This post carries the pivot and the parking rest of a record cleaning arm, and slides on a fixed stem to set the height. Measure from its foot.

- Stem: 5.9 mm across, reaching 27 mm up at the lowest setting, with a flat 2.0 mm off the axis. An M3 × 6 set screw, 5 mm up, bears on the flat and must not stick out.
- Foot: enters a 17 mm recess, 3 mm deep.
- Pivot pin: 2.015 mm shank pressed in from above, its foot 29 mm up and its shoulder 33 mm up. The arm's socket swings down to 33.4 mm. The pin passes on 100 N.
- Rest: a 2 mm wire, radial, 22 mm up, opposite the screw. It takes 10 N downward, 49 mm from the axis.

Static charge passes from pin to screw. The post is in plain view and gets handled. 10,000 a year.

Aluminium 6061-T6 turns cleanly from bar, takes threads, and anodises to a finish that stands handling. The pin's seat and the screw's thread are masked, so charge can pass.

The post is 16 mm across, which leaves 0.5 mm all round in the recess. It also makes the wall round the 6 mm bore 5 mm thick: enough for the M3 thread and for a wire seat of nearly 5 mm. There the 10 N knock presses the aluminium with about 70 MPa, well below its yield. The wire's hole is 2.05 mm, which leaves room for retaining compound.

The bore is 27.5 mm deep, so the stem never touches its end. The pin's seat is 2 mm across and 4 mm deep from the top at 33 mm. Between the two stays a 1.5 mm web, which carries the thumb's 100 N in shear at about 11 MPa. Both are blind, made from opposite ends, and need flat floors. An ordinary 118° drill point is 1.8 mm high at 6 mm across, and would break through the web if the bore were drilled to its full depth. So each drill stops with its tip short of the floor, and a flat-bottomed drill finishes the hole before reaming. The top tapers over 4 mm to a 5 mm flat.

The part in CadQuery (millimetres):

```python
"""Post."""

import cadquery as cq

EDGE = 0.5  # the usual chamfer or radius
BORE_D, BORE_DEPTH = 6, 27.5  # reamed in the post
LOCK_D = 3
LOCK_HEIGHT, LOCK_MOUTH_D = 5, 3.4  # its hole, above the foot of the post
POST_D, POST_H, POST_CONE_H = 16, 33, 4
POST_TOP_D = 5
PIN_HOLE_D, PIN_HOLE_DEPTH, PIN_MOUTH_D = 2, 4, 2.4  # reamed seat; the pin is pressed down to its floor
WIRE_MOUTH_D = 3
WIRE_HOLE_D = 2.05
WIRE_HEIGHT = 22

post = (
    cq.Workplane("XZ")
    .polyline([(0, 0), (POST_D / 2, 0), (POST_D / 2, POST_H - POST_CONE_H), (POST_TOP_D / 2, POST_H), (0, POST_H)])
    .close()
    .revolve(360, (0, 0), (0, 1))
    .faces("<Z")
    .edges()
    .chamfer(EDGE)
)
post = post.faces("<Z").workplane(origin=(0, 0, 0)).cskHole(BORE_D, BORE_D + 2 * EDGE, 90, BORE_DEPTH)
post = post.copyWorkplane(cq.Workplane("ZY", origin=(-POST_D / 2, 0, LOCK_HEIGHT))).cskHole(
    LOCK_D, LOCK_MOUTH_D, 90, POST_D / 2
)
post = post.copyWorkplane(cq.Workplane("XY", origin=(0, 0, POST_H))).cskHole(
    PIN_HOLE_D, PIN_MOUTH_D, 90, PIN_HOLE_DEPTH
)
post = post.copyWorkplane(cq.Workplane("YZ", origin=(POST_D / 2, 0, WIRE_HEIGHT))).cskHole(
    WIRE_HOLE_D, WIRE_MOUTH_D, 90, POST_D / 2
)

result = post
```
